Close the top of an AGV's hull, 480 x 720 mm with 90 mm corners, beneath a lifting plate. From the hull's centre, supports take M5 screws at (±135, ±347) and (±175, 322) mm, and M3 screws at (±227, ±245) and (±227, ±265). Posts of 30 mm diameter pass through at (±165, ±195), two of them with 45 mm collars that dip level with the deck. A moving yoke, 150 mm wide and 160 mm long, comes down to 15 mm above the supports at the centre, and fingers need about 25 mm round it. Another moving bracket comes within 6 mm of the supports. An antenna's lead passes at (0, −238), and a 4 mm cable near (−92, −205). The deck carries no load, is seen from above, and lives at 10 to 35 °C on an aluminium frame. Five a year.

Nothing heavy rests on this cover, and only 6 mm are free above its supports, so a thin flat sheet is enough. I use 3 mm black acrylic. The laser leaves it with clean edges and it needs no paint.

Acrylic grows more than the aluminium below it, by about 0.25 mm at the farthest screw for 15 °C. The M3 holes are therefore 4.2 mm and the M5 holes 7 mm, with 0.6 and 1 mm of play each way.

The centre window is 194 x 204 mm, 22 mm wider than the yoke all round. With the 12 mm of height between them, that keeps a 25 mm gap at the lowest point. The post windows are 56 x 70 mm and let the collars dip through with 5.5 mm at each side. A 50 x 60 mm window passes the cable, and a 7 mm hole the antenna's lead.

The sheet overhangs the hull by 2 mm and hides the covers' top edges. It also has a notch in each side.

The part in build123d (millimetres):

```python
"""Deck."""

from collections import namedtuple
from build123d import *

HALF_W = 240
HALF_L = 360
CORNER = 90
SKIN = 2
IN_W, IN_L = HALF_W - SKIN, HALF_L - SKIN
MID_Z, MID_T = 231, 15
DECK_Z, DECK_T, DECK_LIP = 367, 3, 2
MID_TOP = MID_Z + MID_T
UPPER_SEAM = 255
SEAM_SCREW = 10
DECK_HOLE = {5: 7, 3: 4.2}  # wide, so that the acrylic can grow
UPPER_SCREW_X, UPPER_SCREW_Z = 135, (273, 345)
SIDE_NOTCH_X, SIDE_NOTCH_W = 186, 48
POST_WINDOW, LEAD_WINDOW, LEAD_WINDOW_AT = (56, 70), (50, 60), (-92, -205)
DECK_PILLARS = [(x, 322) for x in (-175, 175)]
ANTENNA_AT = (0, -238)
LIP_SCREW = 11
POST_X = 165
POST_Y = 195
YOKE = (150, 160)
YOKE_CORNER = 10
YOKE_MARGIN = 22
DOWN = (0, 0, -1)
SIDES = (1, -1)


def seat(at, way=DOWN):
    """The place of a screw or hole that enters at a point and runs that way."""
    return Plane(at, z_dir=-Vector(way)).location


def seats(points, z, way=DOWN):
    return [seat((x, y, z), way) for x, y in points]


def each(places, inner):
    return [place * one for place in places for one in inner]


def square(pitch_x, pitch_y=None):
    return [(i * pitch_x / 2, j * (pitch_y or pitch_x) / 2) for i in SIDES for j in SIDES]


def plan(places):
    return [(p.position.X, p.position.Y) for p in places]


Bracket = namedtuple("Bracket", "width high screws foot lip lip_screws", defaults=[(0,)])
UPPER_END = Bracket(30, DECK_Z - MID_TOP, [(0, z - MID_TOP) for z in UPPER_SCREW_Z], 14, 5)
UPPER_SIDE = Bracket(35, DECK_Z - MID_TOP, [(s * SEAM_SCREW, z - MID_TOP) for s in SIDES for z in UPPER_SCREW_Z], 18, 3, (-SEAM_SCREW, SEAM_SCREW))
ENDS = (Rot(0, 0, 0), Rot(0, 0, 180))
UPPER_ENDS = each(ENDS, [Pos(s * UPPER_SCREW_X, -IN_L, MID_TOP) for s in SIDES])
UPPER_SIDES = [Pos(s * IN_W, y, MID_TOP) * Rot(0, 0, 90 * s) for s in SIDES for y in (-UPPER_SEAM, UPPER_SEAM)]
POSTS = [Pos(x, y) for x, y in square(2 * POST_X, 2 * POST_Y)]
DECK_SEATS = {bracket.lip: each(places, seats([(x, LIP_SCREW) for x in bracket.lip_screws], bracket.high + DECK_T))
              for bracket, places in ((UPPER_END, UPPER_ENDS), (UPPER_SIDE, UPPER_SIDES))}

with BuildPart() as deck:
    with BuildSketch():
        RectangleRounded(2 * (HALF_W + DECK_LIP), 2 * (HALF_L + DECK_LIP), CORNER)
        with Locations(*POSTS):
            RectangleRounded(*POST_WINDOW, 3, mode=Mode.SUBTRACT)
        with Locations([(s * HALF_W, 0) for s in SIDES]):
            RectangleRounded(2 * (HALF_W - SIDE_NOTCH_X), SIDE_NOTCH_W, 3, mode=Mode.SUBTRACT)
        RectangleRounded(*(side + 2 * YOKE_MARGIN for side in YOKE), YOKE_CORNER + YOKE_MARGIN, mode=Mode.SUBTRACT)
        with Locations(LEAD_WINDOW_AT):
            RectangleRounded(*LEAD_WINDOW, 3, mode=Mode.SUBTRACT)
        for size, places in DECK_SEATS.items():
            with Locations(plan(places)):
                Circle(DECK_HOLE[size] / 2, mode=Mode.SUBTRACT)
        with Locations(DECK_PILLARS):
            Circle(DECK_HOLE[5] / 2, mode=Mode.SUBTRACT)
        with Locations(ANTENNA_AT):
            Circle(3.5, mode=Mode.SUBTRACT)
    extrude(amount=DECK_T)

result = deck.part
```
